- Central pinion of a planetary stage in a wheel hub; each robot has eight, so 1,200 a year.
- It is driven by an aluminium housing with a 25 mm bore, 6 mm deep. Datum: that housing's end face.
- It meshes with three planets: module 1, 62 teeth, 20 degrees, on a 45 mm centre distance. Their teeth lie from 1.5 to 11.5 mm beyond the datum.
- A fixed axle, 19.4 mm across, passes through the middle and must not touch.
- The planets' fixed carrier faces the end of the teeth, 13 mm beyond the datum, and must not touch either.
- Torque: 14 N m lasting, 26 N m peak, in both directions.
- Greased for life; no service.

The centre distance fixes the teeth: 2 x 45 - 62 = 28. At peak, each of three meshes carries 26 / 3 / 0.014 = 620 N. Over a 10 mm face that is about 175 MPa at the root by the Lewis formula. The flanks need a hard surface for life, so the gear is 16MnCr5 with case-hardened teeth.

The teeth are 12.5 mm long. They start at the housing's face and overlap the planets by 1.5 and 1 mm, so small axial errors cost no contact.

A knurled shank, 6 mm long and 0.04 mm oversize, is pressed into the aluminium up to the teeth. It is slightly smaller than the 25.5 mm root circle, so the hob can run out over it. The bore is 20 mm, which clears the axle by 0.3 mm all round and leaves 2.75 mm under the teeth.

The press fit alone doesn't hold the torque. It grips over 5.1 mm between the chamfers, in a boss 40 mm across, with about 27 MPa. At a friction of 0.15 that holds 20 N m, against the peak of 26 N m. With the hub 50 K warmer, the aluminium outgrows the steel by 0.014 mm, and 13 N m is left. The knurl bites at most 0.02 mm deep, too little to count on for the rest. So the shank is pressed in with retaining compound, spread on the knurl and not in the bore, so that the excess is wiped off toward the teeth. Over the grip's 400 mm2 the peak asks 5.2 MPa of it; common grades hold over 10 MPa.

CAD program (build123d, mm):

```python
"""Sun gear. Its knurled shank is coated with retaining compound and pressed into the housing, up to the teeth."""

import math
from build123d import *

SIDES = (-1, 1)
MODULE = 1
SUN_TEETH = 28
BACKLASH = 0.08
SUN_SHANK = 25
SUN_SHANK_L = 6
SUN_FACE = 12.5
SUN_BORE = 20
PRESS = 0.02
SUN_OUTSIDE = [(SUN_SHANK / 2 - 0.5, -SUN_SHANK_L), (SUN_SHANK / 2 + PRESS, 0.5 - SUN_SHANK_L), (SUN_SHANK / 2 + PRESS, 0)]


def corners(points):
    """The corners (x, y) or (x, y, radius) of a closed outline, each as the start, middle and end of its round."""
    out = []
    for before, here, after in zip(points[-1:] + points[:-1], points, points[1:] + points[:1]):
        p, r = Vector(*here[:2]), here[2] if len(here) > 2 else 0
        a, b = ((Vector(*q[:2]) - p).normalized() for q in (before, after))
        half = math.radians(a.get_angle(b)) / 2
        out.append((p + a * (r / math.tan(half)), p + (a + b).normalized() * (r / math.sin(half) - r), p + b * (r / math.tan(half))) if r else (p, p, p))
    return out


def outline(points):
    """A face within straight lines and rounded corners."""
    area = sum(a[0] * b[1] - a[1] * b[0] for a, b in zip(points, points[1:] + points[:1]))
    rounds = corners(points if area > 0 else points[::-1])
    edges = []
    for (a, middle, b), (c, _, _) in zip(rounds, rounds[1:] + rounds[:1]):
        if (b - a).length > 1e-6:
            edges.append(Edge.make_three_point_arc(a, middle, b))
        if (c - b).length > 1e-6:
            edges.append(Edge.make_line(b, c))
    return Face(Wire(edges))


def polar(r, angle):
    return r * math.cos(math.radians(angle)), r * math.sin(math.radians(angle))


def turned(points):
    return Plane.XZ * outline(points)


def flanks(count, inner=False):
    """Root, pitch point and tip of each involute flank, 20 degrees. For a ring gear, these are its gaps."""
    pitch, angle = MODULE * count / 2, math.radians(20)
    involute = lambda a: math.tan(a) - a
    thick = math.pi * MODULE / 2 + (BACKLASH if inner else -BACKLASH)
    half = lambda r: math.degrees(thick / 2 / pitch + involute(angle) - involute(math.acos(min(1, pitch * math.cos(angle) / r))))
    radii = (pitch - MODULE, pitch, pitch + 1.25 * MODULE) if inner else (pitch - 1.25 * MODULE, pitch, pitch + MODULE)
    return [[polar(r, (k + inner / 2) * 360 / count + s * half(r)) for r in radii[::-s]] for k in range(count) for s in SIDES]


def gear(count, inner=False):
    sides = flanks(count, inner)
    return Face(Wire([e for a, b in zip(sides, sides[1:] + sides[:1]) for e in (Edge.make_three_point_arc(*a), Edge.make_line(a[2], b[0]))]))


with BuildPart() as sun:
    extrude(gear(SUN_TEETH), SUN_FACE, dir=(0, 0, 1))
    revolve(turned([(0, 0), (0, -SUN_SHANK_L)] + SUN_OUTSIDE), Axis.Z)
    Cylinder(SUN_BORE / 2, 4 * SUN_FACE, mode=Mode.SUBTRACT)

result = sun.part
```
